Belt tensioners on a mower swing on a fixed pivot that stands square on a 5 or 6 mm steel plate; design that pivot, of which 3,000 are needed a year. Measured from the plate, the arm's two flanged bronze bushes, of 20.1 mm bore when pressed in and 32 mm flange diameter, fill the height from 10 to 72 mm and must turn freely, and a 30 mm washer, 2.5 mm thick, under an M10 × 20 bolt keeps them on. Belt and spring together pull sideways with up to 1,350 N at about 48 mm above the plate, in dust and wet clippings, with the pivot either upright or hanging.

The pull bends the pivot most where the bushes end, 10 mm above the plate. There the moment is 1,350 × 38 = 51 Nm, and a 20 mm post with a section modulus of 785 mm³ sees 65 MPa. S235 is enough for that and welds well.

I turn post and foot from one bar. The foot is 40 mm across and 10 mm high, so the lower bush's 32 mm flange has a full face to run on. It also gives the weld twice the diameter that a bare post would.

The post ends at 72.5 mm. The washer therefore clamps on the post and not on the bushes, which keep 0.5 mm of end play. An M10 thread, 26 mm deep, takes the bolt and stops well above the loaded root. A 1 mm chamfer leads the bushes on. The running surface and the thread are masked when the welded plate is powder-coated.

CAD program (FreeCAD, mm):

```python
"""Arm boss."""

import FreeCAD as App
import Part
from FreeCAD import Vector

BOSS_D = 40
POST_D = 20
POST_FOOT = 10
ARM_HUB_L = 56
ARM_BUSH = (25, 20, 32, 3)
POST_TOP = POST_FOOT + ARM_HUB_L + 2 * ARM_BUSH[3] + 0.5

boss = Part.makeCylinder(BOSS_D / 2, POST_FOOT)
post = Part.makeCylinder(POST_D / 2, POST_TOP - POST_FOOT, Vector(0, 0, POST_FOOT))
top_edges = [e for e in post.Edges if all(v.Z > POST_TOP - 0.001 for v in e.Vertexes)]
post = post.makeChamfer(1, top_edges)
hole = Part.makeCylinder(10 / 2, 26, Vector(0, 0, POST_TOP - 26))

result = boss.fuse(post).cut(hole).removeSplitter()
Part.show(result)
```
